Rescue drones with removable arms need a fixed half for each arm joint, bonded into the hull. This one accepts only arms whose upper rotor turns clockwise. Forty a year, in salt spray.

Depths are in mm inward from the joint face; angles are round the axis from the key.

- Arm pilot: 24.55 across, 48 long, with an O-ring standing at 25.3 across, 8 deep.
- Key: an M2.5 screw at depth 32, angle 0°. Coding pin: 4 mm, pressed in at depth 32, angle 180°.
- Union nut: M34 x 1.5, needing 14 of thread.
- Connector: flange 24.4 across, its back at depth 56; behind it a 21.8 body, 2 long, with a 2.9 wide key reaching a radius of 12 at 0°. Cables follow.
- Hull: bore 30 for glue, and a stub 34 across outside that ends 20 from the joint face.
- Load: 55 N of thrust, 184 outboard of the face.

Nearly everything here is round and concentric, so it is turned from 6061 bar, then drilled and broached, and anodised against salt.

The bore is 24.6, a close fit on the pilot. Its mouth opens to 25.8, so the O-ring at 25.3 enters without being cut. At depth 56 a lip 2 thick, with a keyway, carries the connector. Behind it the bore widens to 27.2 for cables.

Outside, 29.6 from 19 to 86 deep leaves 0.2 of glue in the hull's bore, except from 36 to 47, where 27.4 leaves 1.3. The end is 34 for the thread, with a relief behind it, and lies flush with the hull's stub, 1 away from it.

The weakest ring is a waist of 27.4 outside, with 707 mm³. Even with the whole moment there, 55 x 231 = 12.7 N m, it sees 18 MPa. The coding pin's hole is 3.98, a press fit, and the key's hole is drilled for an M2.5 thread.

CAD program (build123d, mm):

```python
"""Socket. z = 0 is the joint face and z points outward, so depths are negative; the key lies toward +x."""

from build123d import *

STUB_R = 17
SOCKET_D = 29.6
SOCKET_L = 86
SOCKET_BORE = 24.6
SOCKET_SEAT = 56
SOCKET_WAY = 27.2
SOCKET_BAND = 19
SEAT_BORE = 22
SEAT_T = 2
KEYWAY_W = 3
KEYWAY_R = 12.2
THREAD_D = 34
THREAD_L = 14
RELIEF = 3
SOCKET_WAIST = (27.4, -47, -36)
KEY_Z = -32
CODE_BORE = 3.98
CODE_ANGLES = {"clockwise": 180, "counter": 270}
RECEPTACLE_BACK = SOCKET_SEAT + SEAT_T
DOWN = (Align.CENTER, Align.CENTER, Align.MAX)
X = Vector(1, 0, 0)


def block(x0, x1, y0, y1, z0, z1, mode=Mode.ADD):
    with Locations((min(x0, x1), min(y0, y1), min(z0, z1))):
        Box(abs(x1 - x0), abs(y1 - y0), abs(z1 - z0), align=Align.MIN, mode=mode)


def holes(places, d, depth, above=0):
    """Holes that start at each place, or so far above it, and run down its z."""
    with Locations(*places), Locations((0, 0, above)):
        Cylinder(d / 2, depth + above, align=DOWN, mode=Mode.SUBTRACT)


def facing(point, way):
    return Plane(point, z_dir=way).location


def revolved(*outline):
    """A round body from its (diameter, z) outline."""
    with BuildPart() as part:
        with BuildSketch(Plane.XZ):
            Polygon(*[(d / 2, z) for d, z in outline], align=None)
        revolve()
    return part.part


def turned_groove(d, z0, z1):
    add(revolved((d, z0), (d + 20, z0), (d + 20, z1), (d, z1)), mode=Mode.SUBTRACT)


SOCKET_OUTSIDE = [(SOCKET_D - 1.6, -SOCKET_L), (SOCKET_D, 0.8 - SOCKET_L), (SOCKET_D, -SOCKET_BAND), (THREAD_D, -SOCKET_BAND),
                  (THREAD_D, -THREAD_L - RELIEF), (31.5, -THREAD_L - RELIEF), (31.5, -THREAD_L), (THREAD_D, -THREAD_L), (THREAD_D, -1), (THREAD_D - 2, 0)]
SOCKET_INSIDE = [(SOCKET_BORE + 1.2, 0), (SOCKET_BORE, -1.6), (SOCKET_BORE, -SOCKET_SEAT), (SEAT_BORE, -SOCKET_SEAT), (SEAT_BORE, -RECEPTACLE_BACK),
                 (SOCKET_WAY, -RECEPTACLE_BACK), (SOCKET_WAY, -SOCKET_L)]


def code_place(hand, r):
    return Rot(0, 0, CODE_ANGLES[hand]) * facing((r, 0, KEY_Z), X)


hand = "clockwise"

with BuildPart() as part:
    add(revolved(*SOCKET_OUTSIDE, *SOCKET_INSIDE))
    turned_groove(*SOCKET_WAIST)
    block(0, KEYWAY_R, -KEYWAY_W / 2, KEYWAY_W / 2, -RECEPTACLE_BACK, -SOCKET_SEAT, Mode.SUBTRACT)
    holes([facing((STUB_R, 0, KEY_Z), X)], 2.5, 6)
    holes([code_place(hand, STUB_R)], CODE_BORE, 6)

result = part.part
```
